Two arms carry the blade of a self-driving snow plough and the deck for its electronics. Design one, to serve on both sides. Datum: its pivot on the frame, x forward, z up.
- Pivot: a pressed-in bush, 20 mm outside. The arm swings up 118 degrees for service; its rear end then lies on a frame face that runs from (-75, -64) to (-66, -59), and a 10 mm latch pin at (-72, 9) springs out over the left arm's leg to keep it up.
- At rest it lies on a stop screw at (448, -11), on a face that falls forward by 6.7 degrees.
- Deck: 4 mm thick, top at z = 87, with two tongues 24 mm wide that pass through at x = 100 and 220. Outside the arm, M8 bolts draw them up against a tab that is welded to its face, with its underside at z = 87.
- Blade: M8 bolts at (654, -10) and (598, -105). In a kerb strike the blade turns back 9 degrees about the upper one. Friction washers of 30 mm clamp both faces at each bolt.
- Strike load: 1.2 kN rearward, 362 below the pivot.
- Snow and salt; 40 a year.

Every interface lies in one plane, so the arm is a flat plate: 6 mm S355, laser-cut. The flat faces also serve as friction faces.

The strike load decides the depth. Ahead of the stop the plate narrows to a neck 50 mm deep, and 1.2 kN × 365 mm = 438 N m on 2,500 mm³ gives 175 MPa nominal, half of yield. A 32 mm radius leads from the neck into the leg that holds the lower bolt.

The upper bolt has an 8.3 mm hole. The lower one has a slot of the same width, curved about the upper bolt at 110 mm radius and 9 degrees long, whose ends stop the blade both ways.

A second leg reaches down to the pivot, where the hole is drilled and reamed to 20 mm after cutting, for the press fit. Two slots 4.8 mm high take the deck's tongues. The lower edge has a straight piece for the stop screw, and the heel is cut to lie flat on the frame. At its top the pivot leg's front edge slants, to bear on the latch pin.

The model, in build123d:

```python
"""Arm, drawn flat: x forward, y up (the brief's z), thickness along z. The pivot is at (92, 410), not at the origin."""

from math import atan2, cos, degrees, radians, sin
from build123d import *

def polar(r, angle, centre=(0, 0)):
    return centre[0] + r * cos(radians(angle)), centre[1] + r * sin(radians(angle))


def turned_by(point, angle, origin=(0, 0)):
    return polar(point[1], angle + 90, polar(point[0], angle, origin))


SLOPE, PEAK = 6.7, (126, 405)
MITRE = 54
CAP_T = 2


def sloped(along, above):
    return turned_by((along, above), -SLOPE, PEAK)


STOP_AT = 412
STOP_HEIGHT = 42
ARM_T = 6
ARM_PIVOT = (92, 410)
ARM_HOLE = 20
LIFT = 118
DECK_Z = 497
DECK_T = 4
DECK_BOLT_X = (192, 312)
TONGUE_W = 24
TONGUE_PLAY = 0.8
ARM_BOLTS = [(746, 400), (690, 305)]
TRIP = 9
TRIP_HOLE = 8.3
HEEL_MEETS = [turned_by((along, CAP_T), 90 - MITRE - SLOPE, PEAK) for along in (-124, -114)]  # swung up, the arm's heel lies here on the frame
HEEL = [turned_by((x - ARM_PIVOT[0], z - ARM_PIVOT[1]), -LIFT, ARM_PIVOT) for x, z in HEEL_MEETS]
ARM_OUTLINE = [(135, 539), *HEEL, (74.5, 488), (75.5, 393.5, 16), (107, 393.5, 16), (118, 462, 6), (139, 486, 6), (233, 484), sloped(STOP_AT - 14, STOP_HEIGHT), sloped(STOP_AT + 18, STOP_HEIGHT),
               (585, 388), (668, 388, 32), (657, 287, 10), (700, 287, 10), (730, 350), (762, 385), (762, 416, 6), (562, 450, 20), (518, 496)]


def outline(corners, plane=Plane.XY):
    """A polygon of (x, y, fillet radius) corners."""
    with BuildSketch() as s:
        with BuildLine():
            Polyline(*[c[:2] for c in corners], close=True)
        make_face()
        for c in corners:
            if len(c) > 2:
                fillet(s.vertices().sort_by_distance((*c[:2], 0))[0], c[2])
    face = s.face()
    return plane * (face if face.normal_at().Z > 0 else -face)


def circles(points, d, plane=Plane.XY):
    with BuildSketch(plane) as s:
        with Locations(*points):
            Circle(d / 2)
    return s.sketch


def slots(points, length, width, plane=Plane.XY):
    """Round-ended, along x."""
    with BuildSketch(plane) as s:
        with Locations(*points):
            SlotOverall(length, width)
    return s.sketch


def trip_slot():
    """The way of the lower bolt about the upper one."""
    upper, lower = (Vector(q) for q in ARM_BOLTS)
    with BuildSketch() as s:
        with BuildLine(mode=Mode.PRIVATE) as arc:
            CenterArc(upper, (lower - upper).length, degrees(atan2((lower - upper).Y, (lower - upper).X)), -TRIP)
        SlotArc(arc.wire(), TRIP_HOLE)
    return s.sketch


slot_h = DECK_T + TONGUE_PLAY
with BuildPart() as p:
    extrude(outline(ARM_OUTLINE), ARM_T)
    extrude(circles([ARM_PIVOT], ARM_HOLE), ARM_T, mode=Mode.SUBTRACT)
    extrude(circles(ARM_BOLTS[:1], TRIP_HOLE), ARM_T, mode=Mode.SUBTRACT)
    extrude(trip_slot(), ARM_T, mode=Mode.SUBTRACT)
    extrude(slots([(x, DECK_Z - slot_h / 2) for x in DECK_BOLT_X], TONGUE_W + TONGUE_PLAY + slot_h, slot_h), ARM_T, mode=Mode.SUBTRACT)

result = p.part
```
